- Holds the top of a drone's landing leg under the frame plate.
- Datum: the point where the leg's axis meets the plate's underside. The leg leans outward 21° from the plate's normal.
- Leg: tube, 25 mm outside. Its end is 10.4 mm from datum along the axis. A 4.5 mm hole crosses it in the plane of the lean, 23 mm from that end.
- Plate: 2.5 mm thick, with M3 clearance holes at ±9 mm in the direction of the lean and ±17 mm across it.
- A cover just below the plate leaves a window of 38 x 48 mm, the long side across the lean.
- Load: 200 N upward at the skid in a hard landing, 145 mm outboard of datum, so 29 N m.
- No play allowed. Outdoors.
- 960 a year.

The socket turns a 21° lean into a flat joint and must hold 29 N m without play. It is milled from 6061-T6: barrel and bore first, then the sloping face on an angle plate.

The bore is 25.1 mm and 37 mm deep. A 1.2 mm slit runs 28 mm up from the mouth, across the M4 bolt's path. The bolt that pins the leg therefore also closes the barrel on it, and takes up the 0.1 mm of play. The barrel is 31 mm across, with flats 29 mm apart for bolt head and nut.

At the top it widens to a 44 mm block. That puts the four M3 threads beside the bore, where they can be 9 mm deep without breaking into it.

In the landing the socket tips about its outboard edge, 15.5 mm from datum, so the 200 N works on a lever of 145 - 15.5 = 129.5 mm. The pair of screws farthest from that edge works on a lever of 24.5 mm: 200 x 129.5 / 24.5 / 2 ≈ 530 N each, which an M3 screw carries with room to spare.

The model, in build123d:

```python
"""Leg socket. Slit, so that its cross bolt draws it shut on the leg.
z runs up the leg's axis from the skid's axis, and x points outboard; the brief's datum is at z = LEG_TOP, 405.4 mm."""

import math
from build123d import *

ARM_Z = 418  # arm plane above the floor
SOCKET_PLAY = 0.1  # of a drawn tube, which holds 0.05 each way, in its socket
SLIT = 1.2
LEAD_IN = 0.5
CORNER = 4.5
CLEAR = {3: 3.4, 4: 4.5, 5: 5.5}  # clearance holes
TAP_DRILL = {3: 2.5, 4: 3.3, 5: 4.2, 6: 5}
PITCH = {3: 0.5, 4: 0.7, 5: 0.8, 6: 1}
FRAME_H = 20  # arm plane to either plate
BOTTOM_T = 2.5
FOAM_D = 34
SKID_Z = FOAM_D / 2
LEG_D = 25
SPLAY = 21
LEG_TOP = (ARM_Z - FRAME_H - BOTTOM_T - SKID_Z) / math.cos(math.radians(SPLAY))
LEG_TO = 395
LEG_BOLTS = (32, 372)
LEG_FLAT = 14.5
LEG_SOCKET_D, LEG_SOCKET_FROM, LEG_BASE_FROM, LEG_BASE_W, LEG_SCREWS = 31, 358, 389, 44, (18, 34)
LEG_SLIT_L, LEG_THREAD = 28, 9
ON_BASE = (Align.CENTER, Align.CENTER, Align.MIN)


def tan(degrees):
    return math.tan(math.radians(degrees))


def grid(dx, dy):
    return [(sx * dx / 2, sy * dy / 2) for sx in (-1, 1) for sy in (-1, 1)]


def aimed(at, way):
    """A place whose z points along way."""
    return Location(Plane(at, z_dir=way))


def revolved(*profile):
    """A solid turned about z from (radius, z) points."""
    with BuildPart() as part:
        with BuildSketch(Plane.XZ):
            Polygon(*profile, align=None)
        revolve(axis=Axis.Z)
    return part.part


def tapped(d, depth):
    """A blind tapped hole down from z = 0, with the drill's run-out below it."""
    core, drilled = TAP_DRILL[d] / 2, depth + 4 * PITCH[d]
    return revolved((0, 0), (0, -drilled - core * tan(31)), (core, -drilled), (core, -depth), (d / 2, -depth), (d / 2, 0))


LEG_SOCKET_TOP = Pos(0, 0, LEG_TOP) * Rot(0, SPLAY, 0)  # the face that lies on the bottom plate

bore = (LEG_D + SOCKET_PLAY) / 2
with BuildPart() as socket:
    with BuildSketch(Plane.XY.offset(LEG_BASE_FROM)):
        RectangleRounded(2 * LEG_FLAT, LEG_BASE_W, CORNER)
    extrude(amount=LEG_SOCKET_D)
    split(bisect_by=Plane(LEG_SOCKET_TOP), keep=Keep.BOTTOM)
    with BuildSketch(Plane.XY.offset(LEG_SOCKET_FROM)):
        Circle(LEG_SOCKET_D / 2)
        Rectangle(2 * LEG_FLAT, LEG_BASE_W, mode=Mode.INTERSECT)
    extrude(amount=LEG_BASE_FROM - LEG_SOCKET_FROM)
    add(revolved((0, LEG_SOCKET_FROM), (bore + LEAD_IN, LEG_SOCKET_FROM), (bore, LEG_SOCKET_FROM + LEAD_IN), (bore, LEG_TO), (0, LEG_TO)), mode=Mode.SUBTRACT)
    with Locations(aimed((LEG_FLAT, 0, LEG_BOLTS[1]), (1, 0, 0))):
        Hole(CLEAR[4] / 2, 2 * LEG_FLAT)
    with Locations((0, 0, LEG_SOCKET_FROM)):
        Box(SLIT, LEG_BASE_W, LEG_SLIT_L, align=ON_BASE, mode=Mode.SUBTRACT)
    for x, y in grid(*LEG_SCREWS):
        add(LEG_SOCKET_TOP * Pos(x, y, 0) * tapped(3, LEG_THREAD), mode=Mode.SUBTRACT)

result = socket.part
```
